- Sits between a pulley bearing and the fixed part beside it, on a wire saw that runs in slurry.
- Datum: the bearing's outer face, level 0.
- Axle through it: 24.98 mm.
- Bearing: inner ring 25 mm bore, about 33.6 mm over the ring; the outer ring turns.
- The fixed face is at level 5.
- The turning pulley has a lip round the bearing, 51.97 mm inside, which ends at level 3.
- The axle's M10 screw clamps ring, spacer and fixed face with about 20 kN.
- Before the axle is pushed in, the spacer must not drop out of line.
- Six in each saw, so 180 yearly.

Only the inner ring may be touched, so the core is a sleeve of 32 mm outside and 25.2 mm bore, exactly 5 mm long. With its bore chamfers the end face still has 223 mm², and 20 kN makes 90 MPa. Stainless 304 bears that and does not rust in the slurry. It is turned from bar.

The same piece carries a disc of 51.2 mm, from level 1 to 4. It dips 2 mm into the pulley's turning lip with 0.4 mm of gap all round, so slurry has to pass a narrow ring before it meets the bearing's seal. The lip also carries the disc until the axle arrives, and the bore is then near enough in line for a chamfered axle end. One millimetre stays free to the outer ring and one to the fixed face.

CAD program (build123d, mm):

```python
"""Outer spacer."""

import math
from collections import namedtuple
from build123d import *

def polar(r, angle, centre=(0, 0)):
    return centre[0] + r * math.cos(math.radians(angle)), centre[1] + r * math.sin(math.radians(angle))


def box(u0, u1, v0, v1, radius=0):
    return [(u0, v0, radius), (u1, v0, radius), (u1, v1, radius), (u0, v1, radius)]


PITCH = {3: 0.5, 4: 0.7, 5: 0.8, 6: 1, 8: 1.25, 10: 1.5, 12: 1.75, 16: 2, 20: 2.5, 24: 3}
SAW_GAP = 50
HUB_W = 40
HUB_LIP = 3  # holds an idler's spacers on centre until its axle is in
UNIT = {"X": Vector(1, 0, 0), "Y": Vector(0, 1, 0), "Z": Vector(0, 0, 1)}
CUT, MIDDLE = Mode.SUBTRACT, ((0, 0),)


def point(axis, level, spot=(0, 0)):
    u, v = spot[:2]
    return Vector({"X": (level, u, v), "Y": (u, level, v), "Z": (u, v, level)}[axis])


def strokes(corners):
    """A closed outline as lines (from, to) and arcs (from, through, to)."""
    turns = []
    for before, corner, after in zip(corners[-1:] + corners[:-1], corners, corners[1:] + corners[:1]):
        here, size = Vector(*corner[:2]), corner[2] if len(corner) > 2 else 0
        back, on = (Vector(*before[:2]) - here).normalized(), (Vector(*after[:2]) - here).normalized()
        half = math.radians(back.get_angle(on)) / 2
        reach = size / math.tan(half) if size > 0 else -size
        crown = [here + (back + on).normalized() * (size / math.sin(half) - size)] if size > 0 else []
        turns.append([(p.X, p.Y) for p in ([here + back * reach, *crown, here + on * reach] if size else [here])])
    out = []
    for turn_, following in zip(turns, turns[1:] + turns[:1]):
        out += [turn_] * (len(turn_) > 1) + [[turn_[-1], following[0]]] * (math.dist(turn_[-1], following[0]) > 1e-5)
    return out


def face_of(corners, lay):
    return Face(Wire([(Edge.make_line if len(s) == 2 else Edge.make_three_point_arc)(*map(lay, s)) for s in strokes(corners)]))


def sketch(axis, level, corners):
    return face_of(corners, lambda spot: point(axis, level, spot))


def revolved(axis, profile, spots):
    with BuildPart() as body:
        revolve(face_of(profile, lambda p: point(axis, p[1], polar(p[0], 263))), getattr(Axis, axis))
    return [Pos(point(axis, 0, spot)) * body.part.solid() for spot in spots]


def turn(axis, profile, spots=MIDDLE, mode=Mode.ADD):
    """Revolves a profile of (radius, level) about the axis through each spot."""
    add(revolved(axis, profile, spots), mode=mode)


Flat = namedtuple("Flat", "axis start end corners tilt", defaults=[0])
Bore = namedtuple("Bore", "axis start end d spots cored lead island tilt ramp", defaults=[MIDDLE, 0, 0, 0, 0, 45])
Tapped = namedtuple("Tapped", "axis start end d spots through pitch tilt", defaults=[MIDDLE, False, 0, 0])


def pitch_of(hole):
    return hole.pitch or PITCH[hole.d]


def tap_drill(hole):
    return round(hole.d - pitch_of(hole) + 0.001, 1)


def drilled_end(hole):
    return hole.end + (0 if hole.through else math.copysign(2.5 * pitch_of(hole), hole.end - hole.start))


def machine(cuts):
    """Takes the listed faces, seats and holes out of the piece that is being built."""
    chips = []
    for cut in cuts:
        inward, lean = math.copysign(1, cut.end - cut.start), Rot(0, cut.tilt, 0)
        if isinstance(cut, Flat):
            chips.append(lean * Solid.extrude(sketch(cut.axis, cut.start, cut.corners), UNIT[cut.axis] * (cut.end - cut.start)))
            continue
        r = cut.d / 2
        if isinstance(cut, Bore):
            mouth = [(r + cut.lead, cut.start), (r, cut.start + inward * cut.lead / math.tan(math.radians(cut.ramp)))] if cut.lead else [(r, cut.start)]
            profile = [(cut.island / 2, cut.start), *mouth, (r, cut.end), (cut.island / 2, cut.end)]
        elif isinstance(cut, Tapped) and not cut.through:
            profile = [(0, cut.start), (r, cut.start), (r, cut.end), (tap_drill(cut) / 2, cut.end), (tap_drill(cut) / 2, drilled_end(cut)), (0, drilled_end(cut))]
        else:
            profile = box(0, r, cut.start, cut.end)
        chips += [lean * hole for hole in revolved(cut.axis, profile, cut.spots)]
    if chips:
        add(chips, mode=CUT)


SPACER_W = (SAW_GAP - HUB_W) / 2
OUTER_SPACER = [(12.6, 0, -1), (16, 0), (16, 1), (25.6, 1), (25.6, HUB_LIP + 1), (16, HUB_LIP + 1), (16, SPACER_W), (12.6, SPACER_W, -1)]  # its disc also keeps slurry off the bearing
profile = OUTER_SPACER
cuts = ()

with BuildPart() as p:
    turn("Z", profile)
    machine(cuts)

result = p.part
```
